Three of these spacers in every holding brake, 60,000 a year, fix the distance between the pole face of a magnet body and a fixed plate. Between the two lie a steel armature 2.5 thick and a friction disc 3 thick, and the armature must have 0.1 of travel although both thicknesses vary from brake to brake. An M2 screw goes through each spacer into the pole face at radius 15.8, inside a bore of 36, which leaves room for 4.4 across. The armature slides along the spacers in notches cut to suit them, and they keep it from turning against 0.23 N m. The brake runs dry and close to a magnetic field.

The length is 2.5 + 3 + 0.1 = 5.6. Tolerances on armature and disc could use up the 0.1, so the length is where the brake is adjusted: spacers are ground in batches that differ by 0.02, and the assembler picks the grade that suits the parts in hand. 5.6 is the middle grade.

Drawn tube, sawn and ground on its ends, needs no tool of its own and gives square faces. It is 4 across with a 2.2 bore, so the M2 screw passes and the wall is 0.9. In the 36 bore it keeps 0.2 of air.

The armature's torque puts 0.23 / 0.0158 = 15 N on the spacers. Even on one of them that is little. Stainless 304 is hardly magnetic, so the field doesn't draw the armature sideways against its guides, and it doesn't rust where the armature slides.

The part in build123d (millimetres):

```python
"""Brake spacer."""

from build123d import *

POLE_AT = 58
BRAKE_GAP = 0.1  # set by graded spacers; it may wear to 0.2
ARMATURE_T = 2.5
DISC_T = 3
SPACER_OD = 4
SPACER_ID = 2.2
ARMATURE_AT = POLE_AT + BRAKE_GAP
DISC_AT = ARMATURE_AT + ARMATURE_T
FIXED_AT = DISC_AT + DISC_T
UP = (Align.CENTER, Align.CENTER, Align.MIN)
outside = SPACER_OD
inside = SPACER_ID
length = FIXED_AT - POLE_AT

with BuildPart() as part:
    Cylinder(outside / 2, length, align=UP)
    Cylinder(inside / 2, length, align=UP, mode=Mode.SUBTRACT)

result = part.part
```
